We need the upper half of the clamp that holds a quadcopter's four arms. Datum: craft's middle, y to the rear, mm.

The arms, 15 wide and 7.5 thick, lie below on the diagonals; each motor lifts 40 N at 210 out. M3 screws from below at (±23.3, ±23.3) and (±15.25, ±15.25) must find their thread in this plate; the second set runs on up through the boards. Screws at (±12.7, ±53.5) pass through to posts above.

A speed controller above sheds 14 W in a loaded hover, and 36 W at the motors' rated torque, through soft pads onto your top face, within x ±19, y ±19.5. Below, a transmitter (15 x 28, 7 W) hangs on two M2 screws at y -36 and -50. A 10 mm capacitor on 0.5 tape lies at y 29 to 49, where only 8.5 of height exists under the plate: 7.5 to the lower plate, and 1 that the can dips into its hatch. Leads of both rise near y = ±24.5. Dry outdoor use to 40 °C. Quantity: 10,000 a year.

Besides clamping, this plate must take up to 43 W from two units, so it has to conduct. That rules out laminate and points to 6061-T6, milled from 3 mm.

Ears follow each arm to 40.5 mm from the middle. Three millimetres is too thin for a strong tapped M3, so the eight threads are pressed-in steel nuts in 4.2 mm holes.

The capacitor and its tape need 10.5 mm and find 8.5, so I pocket the underside 2 mm deep, leaving a 1 mm skin. The pocket runs from y = -28 to 52 and is 19 mm wide, which also saves mass and gives cables a duct. It stops short of the transmitter, which bears on full thickness, save for its front 3.5 mm, which stand out past the plate's edge at y = -53.5. Two slots of 17 x 6 mm at y = ±24.5 let the leads rise. The post screws get 3.2 mm holes and the transmitter's 2.2 mm.

The model, in CadQuery:

```python
"""Clamp plate."""

import math
import cadquery as cq

SIDES = (1, -1)
CORNERS = [(1, -1), (-1, -1), (-1, 1), (1, 1)]  # front left, front right, rear right, rear left
COS45 = math.sqrt(0.5)
M2_CLEAR = 2.2
M3_CLEAR = 3.2
PRESS_NUT_HOLE = 4.2
PLATE_T = 3
SIDE = 17.4
WAIST = 20.5
STACK = 30.5  # the standard square of flight stacks, M3
ARM_SCREW = 23.3  # along x and y
POST_X = 12.7
POST_Y = 53.5
LUG_R = SIDE - POST_X
LUG_END = POST_Y + LUG_R
ROUT_R = 1.6  # inside corners of the routed outlines
EAR_END, EAR_R = 40.5, 2.5  # the plate's ears, along each arm
SKIN, POCKET_R = 1, 2.1
DECK_POCKET = (-28, 52, 19)
PASS_Y, PASS_L, PASS_W = 24.5, 17, 6  # slots for the leads of transmitter and capacitor
ARM_W = 15
CROTCH = ARM_W * COS45  # an arm's edges cross the axes here
VTX_Y = -43
VTX_PITCH = 14


def rounded(corners):
    """A polygon; each corner takes its own radius (its third number)."""
    points, bends = [cq.Vector(x, y) for x, y, _ in corners], []
    for before, at, after, corner in zip(points[-1:] + points, points, points[1:] + points[:1], corners):
        into, out = (at - before).normalized(), (after - at).normalized()
        back = corner[2] * math.tan(into.getAngle(out) / 2)
        bends.append((at - into * back, at + out * back))
    first = bends[-1][1]
    shape = cq.Workplane("XY").moveTo(first.x, first.y)
    for start, end in bends:
        shape = shape.lineTo(start.x, start.y).tangentArcPoint((end.x, end.y), relative=False)
    return shape.close()


def both_sides(half):
    """The corners of a symmetric outline, from those of its left half."""
    return half + [(-x, y, r) for x, y, r in reversed(half)]


def four(x, y):
    return [(a * x, b * y) for a, b in CORNERS]


def along_arm(u, v, *rest):
    """The frame's x and y of a point u along the rear left arm and v across it."""
    return ((u - v) * COS45, (u + v) * COS45, *rest)


def crossing():
    """The plate's left edge, round the front and the rear ear."""
    rear = [
        (WAIST, WAIST - CROTCH, 3),
        along_arm(EAR_END, -ARM_W / 2, EAR_R),
        along_arm(EAR_END, ARM_W / 2, EAR_R),
        (SIDE, SIDE + CROTCH, ROUT_R),
    ]
    return [(x, -y, r) for x, y, r in reversed(rear)] + rear


STACK_HOLES, ARM_HOLES, POSTS = four(STACK / 2, STACK / 2), four(ARM_SCREW, ARM_SCREW), four(POST_X, POST_Y)
VTX_HOLES = [(0, VTX_Y + s * VTX_PITCH / 2) for s in SIDES]

nose = [(POST_X - LUG_R, -POST_Y, ROUT_R), (POST_X - LUG_R, -LUG_END, 3), (SIDE, -LUG_END, LUG_R - 0.2)]
tail = [(SIDE, LUG_END, LUG_R - 0.2)]

first, last, width = DECK_POCKET
pocket = (
    cq.Workplane("XY", origin=(0, (first + last) / 2, 0))
    .rect(width, last - first)
    .extrude(PLATE_T - SKIN)
    .edges("|Z")
    .fillet(POCKET_R)
)
passes = (
    cq.Workplane("XY")
    .pushPoints([(0, -PASS_Y), (0, PASS_Y)])
    .rect(PASS_L, PASS_W)
    .extrude(PLATE_T)
    .edges("|Z")
    .fillet(POCKET_R)
)

plate = rounded(both_sides(nose + crossing() + tail)).extrude(PLATE_T).cut(pocket).cut(passes)
plate = (
    plate.faces(">Z")
    .workplane(origin=(0, 0, PLATE_T))
    .pushPoints(ARM_HOLES + STACK_HOLES)
    .hole(PRESS_NUT_HOLE)
    .pushPoints(POSTS)
    .hole(M3_CLEAR)
    .pushPoints(VTX_HOLES)
    .hole(M2_CLEAR)
)

result = plate
```
